A bead processor has a plain black steel side wall, partly covered by a white cheek with a slanting rear edge. The bare steel behind that edge faces the operator, and a raised trim line should break it up.

- Datum: x forward from the turntable's axis, z up from the bench, depth from the wall's face.
- The cheek is 10 thick. Its rear edge runs from x = -172, z = 419 to x = 20, z = 100. The line should lie behind it at nearly the same slant, about 150 high.
- The wall ends at x = -222.
- A fixing screw with a 10 mm head stands 19 out from the wall at x = -110, z = 114, and is driven from above.
- No load; wiped clean now and then. No holes may be added to the wall. 150 a year.

This is trim without load, so the cheapest flat piece will do: a strip sawn from black ABS sheet, coloured through and left unpainted. It is not laser-cut, since ABS melts at the edges and gives off poisonous fumes, hydrogen cyanide among them. With no holes allowed in the wall, it is bonded on.

The strip is 12 wide and 171 long. Its middle line runs from x = -190, z = 335 to x = -108, z = 185. That leans 29 degrees from upright, against 31 for the cheek's edge, and keeps a band of bare steel between the two. Its upper end stays inside the wall's rear edge.

The thickness is 4, less than half of the cheek's 10, so the strip reads as a line and the cheek still stands in front. It also leaves 10 between its face and the head of the fixing screw below, so a driver can come straight down. The ends are cut square, and nothing is bent.

The part in build123d (millimetres):

```python
"""Chassis rib. Runs behind the white cheek's rear edge.

x and z are as in the brief. y runs from the turntable's axis: the wall's face lies at y = -168, and the strip stands out from it toward -y.
"""

import math
from build123d import *

RIGHT = (1, 0, 0)
BACK = (0, 1, 0)
UP = (0, 0, 1)
SHELL_HALF = 178
SHELL_CHEEK = 10
CHASSIS_HALF = SHELL_HALF - SHELL_CHEEK


def inset(corners, by, closed=True):
    """Corners (a, b) or (a, b, radius), each side moved to its left; the arcs keep their centres."""
    points, moved = [Vector(c[0], c[1]) for c in corners], []
    for k, corner in enumerate(corners):
        into, onward = (points[k] - points[k - 1]).normalized(), (points[(k + 1) % len(points)] - points[k]).normalized()
        if not closed:
            into, onward = onward if k == 0 else into, into if k == len(points) - 1 else onward
        shift = Vector(-into.Y - onward.Y, into.X + onward.X) * (by / (1 + into.dot(onward)))
        radius = [r - math.copysign(1, into.cross(onward).Z) * by for r in corner[2:]]
        moved.append(((points[k] + shift).X, (points[k] + shift).Y, *radius))
    return moved


def outline(*corners):
    """A closed sketch through corners (a, b) or (a, b, radius)."""
    points, turns = [Vector(c[0], c[1]) for c in corners], []
    for k, (corner, point) in enumerate(zip(corners, points)):
        back, on = (points[k - 1] - point).normalized(), (points[(k + 1) % len(points)] - point).normalized()
        if len(corner) > 2 and corner[2] > 0:
            half = math.acos(back.dot(on)) / 2
            leg, rise = corner[2] / math.tan(half), corner[2] / math.sin(half) - corner[2]
            turns.append((point + back * leg, point + (back + on).normalized() * rise, point + on * leg))
        else:
            turns.append((point,))
    edges = []
    for turn, following in zip(turns, turns[1:] + turns[:1]):
        if len(turn) == 3:
            edges.append(Edge.make_three_point_arc(*turn))
        if (following[0] - turn[-1]).length > 1e-6:
            edges.append(Edge.make_line(turn[-1], following[0]))
    return Face(Wire(edges))


def folded(corners, thickness):
    """The section of a bent sheet: one face runs through the corners, and the sheet lies to its left."""
    return [*corners, *reversed(inset(corners, thickness, closed=False))]


def slab(axis, start, end, corners, mode=Mode.ADD):
    """Extrudes an outline along an axis. Its corners are (y, z) for "x", (x, z) for "y" and (x, y) for "z"."""
    plane, way = {"x": (Plane.YZ.offset(start), RIGHT), "y": (Plane.XZ.offset(-start), BACK), "z": (Plane.XY.offset(start), UP)}[axis]
    extrude(plane * outline(*corners), amount=abs(end - start), dir=Vector(way) * math.copysign(1, end - start), mode=mode)


with BuildPart() as part:
    slab("y", -CHASSIS_HALF - 4, -CHASSIS_HALF, folded(inset([(-190, 335), (-108, 185)], -6, closed=False), 12))

result = part.part
```
